Connect a plastic wheel to a small gear motor so that the wheel can be changed without pushing or pulling on the gears. Distances run outward from the gearbox's front face.

The shaft is 3 mm in diameter, 10 mm long, and 2.5 mm thick over its flat, which begins at 1 mm. Two screw heads beside it end at 3.9 mm. The wheel has a hexagon socket, 8.2 mm across flats and 5.4 deep, with its floor at 14.6 mm; inward of it is a 10.8 mm bore. An M2 screw comes through the wheel's centre and reaches in to 11.2 mm.

The motor stalls at 60 mN m, in both directions, and the wheel carries 1.6 N. The joint must have no play that a pupil would notice. We need 600 a year for dry indoor use.

Torque has to pass from a thin flatted shaft into soft plastic. Hexagon bar, 8 mm across flats, gives the wheel six broad faces without any milling. Stainless 303 turns well and needs no plating.

The hub is 10.1 mm long. From one end a 3.02 mm bore runs 5.5 mm deep to a flat floor. The hub is pushed on until this floor meets the shaft's end, which puts its inner end at 4.5 mm, 0.6 clear of the screw heads, and its outer end on the socket's floor. So nobody has to set a gap.

An M2.5 set screw, 2.5 mm from the inner end, presses on the shaft's flat and takes out the play. It lies outside the hexagon socket, and a 3 mm screw ends level with the hub's face.

From the outer end, an M2 thread meets the bore and takes the wheel's screw. The wheel comes off with that screw, and the hub stays on the shaft.

The model, in OpenSCAD:

```openscad
// Hub. Hexagon bar; z runs outward from the end that takes the shaft, and the set screw lies at +y.

$fn = 96;

MOTOR_X = 28.3;
SHAFT_L = 10;
HUB_AF = 8;
HUB_X = 32.8;
HUB_L = 10.1;
HUB_SET_AT = 2.5;
HUB_CHAMFER = 0.3;
HUB_BORE = 3.02;
HUB_THREAD = 2;
HUB_SET = 2.5;
HUB_BORE_L = MOTOR_X + SHAFT_L - HUB_X;  // the bore's flat floor stops on the shaft's end, which keeps the hub 0.6 off the motor's screws

corner = HUB_AF / sqrt(3);
lead = corner - HUB_AF / 2 + 0.2;

module hub() {
    difference() {
        intersection() {
            linear_extrude(HUB_L)
                circle(corner, $fn = 6);
            rotate_extrude()
                polygon([
                    [HUB_BORE / 2 + HUB_CHAMFER, 0],
                    [HUB_AF / 2 - 0.1, 0],
                    [corner + 0.1, lead],
                    [corner + 0.1, HUB_L - lead],
                    [HUB_AF / 2 - 0.1, HUB_L],
                    [HUB_THREAD / 2 + 0.1, HUB_L],
                    [HUB_THREAD / 2, HUB_L - 0.1],
                    [HUB_THREAD / 2, HUB_BORE_L],
                    [HUB_BORE / 2, HUB_BORE_L],
                    [HUB_BORE / 2, HUB_CHAMFER]
                ]);
        }
        translate([0, 0, HUB_SET_AT])
            rotate([-90, 0, 0])
                cylinder(h = HUB_AF, d = HUB_SET);
    }
}

hub();
```
